- Carries the centre end of a 3 t shaft on a T-slotted bed.
- Datum: bed top, middle slot, mid-length of the foot; x toward the shaft, z up.
- Bed: 22 mm slots at y 0 and ±300. Clamp bars in the outer slots offer M20 threads at x ±180. Two pins with 12 x 18 mm shanks ride in the middle slot at x ±200.
- Quill: 159.94 mm diameter, 430 long, axis at z 665. Its rear end travels from x -50 to 100. An M16 key screw enters from above at x 280, an M10 oil cup at x 50.
- Two upright locking cotters, 39.9 mm diameter, at x 272, y -87, from 112 above the quill's axis to 75 below. A cup plug, 8 high, is pressed into their 40 mm bore from below, 0.5 under the lower one, and catches it when the stud is out.
- Rear cap: spigot 185.94 x 10 at x -230, six M8 on a 212 circle.
- Load at the centre's point, up to x 678: 15 kN down, 12 kN backward.
- 24 a year.

The quill's axis stands 665 mm above the bed, so I need a tall, stiff, hollow body. At 24 a year that is a sand casting in grey iron, with one core for the barrel and one for the pedestal.

The pedestal's walls are about 20 mm at the foot. The barrel is 246 mm across, which leaves 43 mm round the quill. Its bore is honed to 160 mm, for 0.06 mm of play, and still holds 270 mm of the quill when that is fully out.

The foot is 430 x 670 mm. With the quill out, 15 kN acts 463 mm beyond its front edge: 6.9 kN m. The rear screws, 395 mm from that edge, hold it with 9 kN each, which is little for M20. They stand 75 mm outside the pedestal, where a key reaches them, on 36 mm spot faces. The cotters' bore runs straight through a side boss, so one drilling serves both.

The part in build123d (millimetres):

```python
"""Tailstock body."""

import math
from functools import cache
from build123d import *

SLOT_PITCH = 300
SLOT_PIN = (12, 18, 14)  # shank, its length, head's height: two under the foot line it up with the middle slot
CENTRE_H = 665
DRAFT = math.tan(math.radians(1))
TAIL_FOOT = (430, 670, 36)
TAIL_BOLT_X = 180
TAIL_PIN_X = 200
BARREL_D, BARREL_REAR, BARREL_FRONT, PEDESTAL_W, TAIL_WALL = 250, -230, 370, 450, 20
QUILL_D = 160
QUILL_REAR = -50
QUILL_KEY_X = 280
QUILL_KEY = 16
TAIL_CAP_SEAT = 186
TAIL_CAP_CIRCLE = 212
LOCK_X = 272
LOCK_Y = -87
COTTER_D = 40
PITCH = {3: 0.5, 4: 0.7, 5: 0.8, 6: 1, 8: 1.25, 10: 1.5, 12: 1.75, 16: 2, 20: 2.5}
TAP_DRILL = {3: 2.5, 4: 3.3, 5: 4.2, 6: 5, 8: 6.8, 10: 8.5, 12: 10.2, 16: 14, 20: 17.5}
ON = (Align.CENTER, Align.CENTER, Align.MIN)
TO_X = Rot(0, 90, 0)
TO_Y = Rot(-90, 0, 0)
FLIP = Rot(180, 0, 0)


def polar(r, degrees):
    return r * math.cos(math.radians(degrees)), r * math.sin(math.radians(degrees))


def ring(n, circle, z=0, at=Location(), start=None):
    """Places on a bolt circle; their z is the way the screws come from."""
    start = 180 / n if start is None else start
    return [at * Pos(*polar(circle / 2, start + 360 * k / n), z) for k in range(n)]


def corners(x, y, z=0, at=Location()):
    return [at * Pos(i * x, j * y, z) for i in (-1, 1) for j in (-1, 1)]


def outline(points, plane=Plane.XY):
    return plane * Face(Wire.make_polygon([(*p, 0) for p in points]))


def profile(points):
    """Half section (r, z) of a round piece."""
    return outline(points, Plane.XZ)


def hull(circles, z=0, less=0):
    """The outline stretched round circles (x, y, r), listed anticlockwise; one with a negative r presses into it from outside."""
    circles = [(x, y, r - less) for x, y, r in circles]
    normals = [math.atan2(b[1] - a[1], b[0] - a[0]) - math.acos((a[2] - b[2]) / math.dist(a[:2], b[:2])) for a, b in zip(circles, circles[1:] + circles[:1])]
    on = lambda c, t: (c[0] + c[2] * math.cos(t), c[1] + c[2] * math.sin(t), z)
    edges = []
    for k, c in enumerate(circles):
        t0, t1 = normals[k - 1], normals[k]
        edges.append(Edge.make_three_point_arc(on(c, t0), on(c, t0 + (t1 - t0) % math.copysign(math.tau, c[2]) / 2), on(c, t1)))
        edges.append(Edge.make_line(on(c, t1), on(circles[(k + 1) % len(circles)], t1)))
    return Face(Wire(edges))


def roof(x0, x1, size=2000):
    """What lies between two end faces that have draft on both sides of z = 0."""
    d = DRAFT * size
    return Solid.extrude(outline([(x0, 0), (x0 + d, -size), (x1 - d, -size), (x1, 0), (x1 - d, size), (x0 + d, size)], Plane.XZ.offset(-size)), (0, -2 * size, 0))


def cut(places, tool):
    with Locations(*places):
        add(tool, mode=Mode.SUBTRACT)


def drill(places, d, depth, above=0):
    """Plain holes, from each place along its -z."""
    cut(places, Solid.make_cylinder(d / 2, depth + above, Plane.XY.offset(-depth)))


def tap(places, m, depth, above=0):
    """Blind threads; the tap drill goes three pitches deeper and ends in its point."""
    r, end = TAP_DRILL[m] / 2, depth + 3 * PITCH[m]
    cut(places, Solid.revolve(profile([(0, above), (m / 2, above), (m / 2, -depth), (r, -depth), (r, -end), (0, -end - 0.6 * r)]), 360, Axis.Z))


def tap_through(places, m, depth, wall, above=0):
    """Threads for a plug, nipple or fitting; the tap drill goes on through the wall."""
    drill(places, m, depth, above)
    drill(places, TAP_DRILL[m], wall)


def ream(places, d, depth, above=0):
    """Blind holes for pins; the drill, 0.3 smaller, goes 0.5 deeper and ends in its point."""
    r, end = d / 2 - 0.15, depth + 0.5
    cut(places, Solid.revolve(profile([(0, above), (d / 2, above), (d / 2, -depth), (r, -depth), (r, -end), (0, -end - 0.6 * r)]), 360, Axis.Z))


TAIL_AXIS = Pos(0, 0, CENTRE_H) * TO_X * Rot(0, 0, 180)  # z along the quill, x up
TAIL_BOLTS, TAIL_HOLE, TAIL_BOLT_Z, TAIL_SPOT_FACE = corners(TAIL_BOLT_X, SLOT_PITCH), 20.5, 30.5, 36
TAIL_PINS = [Pos(x, 0) * FLIP for x in (-TAIL_PIN_X, TAIL_PIN_X)]
TAIL_CAP_HOLES = ring(6, TAIL_CAP_CIRCLE, 0, TAIL_AXIS * Pos(0, 0, BARREL_REAR) * FLIP)
BARREL_END_R = BARREL_D / 2 - 2
OIL_CUP, QUILL_KEY_AT = Pos(50, 0, CENTRE_H + BARREL_D / 2), Pos(QUILL_KEY_X, 0, CENTRE_H + BARREL_END_R)
PEDESTAL = [(0, CENTRE_H, BARREL_D / 2), (15 - PEDESTAL_W / 2, 20, 15), (PEDESTAL_W / 2 - 15, 20, 15)]


def tailstock_skin(stock=0):
    """Parted on y = 0."""
    l, w, t = TAIL_FOOT
    with BuildPart() as part:
        extrude(Plane.YZ * hull(PEDESTAL), l / 2, both=True)
        add(TO_Y * roof(7 - l / 2, l / 2 - 7), mode=Mode.INTERSECT)
        foot = lambda y, d: outline([(d - l / 2, -stock), (l / 2 - d, -stock), (l / 2 - d, t + 3 - d), (d - l / 2, t + 3 - d)], Plane.XZ.offset(-y))
        loft([foot(y, DRAFT * abs(y)) for y in (-w / 2, 0, w / 2)], ruled=True)
        with Locations(TAIL_AXIS * Pos(0, 0, BARREL_REAR - stock)):
            Cylinder(BARREL_END_R, BARREL_FRONT - BARREL_REAR + 2 * stock, align=ON)
        add(Solid.extrude(hull([(LOCK_X, LOCK_Y, 42), (LOCK_X, -20, 45)], CENTRE_H - 120), (0, 0, 240)) & TO_Y * Rot(0, 0, -90) * roof(CENTRE_H - 108, CENTRE_H + 108))
    return part.part


def tailstock_rooms(stock=0, past=1):
    seat, bore = TAIL_CAP_SEAT / 2 - stock, QUILL_D / 2 - stock
    barrel = TAIL_AXIS * Solid.revolve(profile([(0, BARREL_REAR - past), (seat, BARREL_REAR - past), (seat, BARREL_REAR + 25 - stock), (seat + stock + 6, BARREL_REAR + 31), (seat + stock + 6, QUILL_REAR - 45),
                                                (bore, QUILL_REAR - 25 + stock), (bore, BARREL_FRONT + past), (0, BARREL_FRONT + past)]), 360, Axis.Z)
    with BuildPart() as pedestal:
        extrude(outline([(-208, -past), (208, -past), (208, 0), (110, 600), (-110, 600), (-208, 0)], Plane.YZ), TAIL_FOOT[0] / 2 - 10 - TAIL_WALL, both=True)
        with Locations(TAIL_AXIS):
            Cylinder(BARREL_D / 2 - 5, TAIL_FOOT[0], mode=Mode.SUBTRACT)
    return barrel, pedestal.part


@cache
def make_tailstock_body():
    with BuildPart() as part:
        add(tailstock_skin())
        add(tailstock_rooms(), mode=Mode.SUBTRACT)
        drill(TAIL_BOLTS, TAIL_HOLE, 0, 45)
        ream(TAIL_PINS, SLOT_PIN[0], SLOT_PIN[1] + 2)
        drill([p * Pos(0, 0, TAIL_BOLT_Z) for p in TAIL_BOLTS], TAIL_SPOT_FACE, 0, 10)
        drill([Pos(LOCK_X, LOCK_Y, CENTRE_H + 120)], COTTER_D, 240)
        drill([QUILL_KEY_AT], QUILL_KEY, 50, 1)
        tap_through([OIL_CUP], 10, 13, 50, 1)  # the oil runs onto the quill, or onto the screw when the quill is out
        tap(TAIL_CAP_HOLES, 8, 18)
    return part.part


result = make_tailstock_body()
```
